- Ties together the tops of two rail supports, between which a robot's lift column rises, and takes the column's upper stop.
- Datum: column axis; z = 0 on top of the supports.
- Column: 180 mm square, corner radius 15, sliding through.
- Supports: three M10 threads each, at x = -70, 0 and 70, y = ±162. They settle up to 1 mm either way before they are tightened.
- Rails: backs at y = ±131.5, standing 9 mm above z = 0.
- Guide blocks: steel flanges 90 mm wide, y = 89.5 to 105.5 on both sides. Their end caps, 56 wide, run 13.7 mm ahead of the steel along the rails.
- Four rubber buffers, Ø20 × 15 with M6 studs, meet the flanges. The lift can push with 7 kN.
- Two M5 posts for a cover stand at x = 115, y = ±110.
- The cabinet's deck lies 21 mm above z = 0; leave at least 10 for a felt seal. 200 a year.

One flat plate can do all of this, so I laser cut it from 10 mm S235 and tap it. Ten millimetres leave 11 for the felt and hold full threads for buffers and posts.

The outline is 250 × 364 mm. The column's opening is 186 mm square, 3 mm clear all round.

The buffers are 15 mm high and the end caps lead by 13.7, so after 1.3 mm of squeeze the caps would strike a plain plate. A slot 60 mm wide takes them in, 2 mm clear at each side. It runs out to y = ±133.5, which also clears the rails' ends while the supports float.

The M10 screws pass through 12 mm holes for the same float. The buffers' M6 threads sit at x = ±40, y = ±103, beside the slot.

At the stop, 3.5 kN a side pushes up 59 mm inside the M10 screws: 207 N m. Even if the two 32 mm strips beside the column took all of it, they would see 194 MPa, under the steel's yield of 235.

The model, in OpenSCAD:

```openscad
// Top frame.

$fn = 96;

COLUMN_X = 832;
COLUMN_GAP = 3;
LID_POSTS = [for (y = [-110, 110]) [947, y]];  // they hold the rear cover's top to the lift's frame
COLUMN = 180;
COLUMN_R = 15;
LIFT_W = 364;
SEAT = 0.5;  // depth of the ground seats of blocks and rails
GUIDE_H = 42;
BLOCK_BODY = 56;
BLOCK_Y = COLUMN / 2 - SEAT;
RAIL_Y = BLOCK_Y + GUIDE_H;
SUPPORT_W = 220;
FRAME_T = 10;
FRAME_NOTCH = BLOCK_BODY + 4;  // the rails run on into the top frame, and the blocks' end caps follow them while the buffers give
TAB_HOLES = [-70, 0, 70];
TAB_Y = 162;
TAB_FLOAT = 1;
HIGH_BUFFERS = [for (x = [-40, 40], y = [-103, 103]) [x, y]];
TAB_SCREWS = [for (x = TAB_HOLES, s = [-1, 1]) [x, s * TAB_Y]];
TAB_CLEAR = 10 + 2 * TAB_FLOAT;

module rounded_rectangle(w, h, r) {
    offset(r = r)
        square([w - 2 * r, h - 2 * r], center = true);
}

module holes(points, d) {
    for (p = points)
        translate(p)
            circle(d = d);
}

linear_extrude(height = FRAME_T)
    difference() {
        rounded_rectangle(SUPPORT_W + 30, LIFT_W, 10);
        rounded_rectangle(COLUMN + 2 * COLUMN_GAP, COLUMN + 2 * COLUMN_GAP, COLUMN_R);
        rounded_rectangle(FRAME_NOTCH, 2 * (RAIL_Y + 2 * TAB_FLOAT), 4);
        holes(TAB_SCREWS, TAB_CLEAR);
        holes(HIGH_BUFFERS, 6);
        translate([-COLUMN_X, 0])
            holes(LID_POSTS, 5);
    }
```
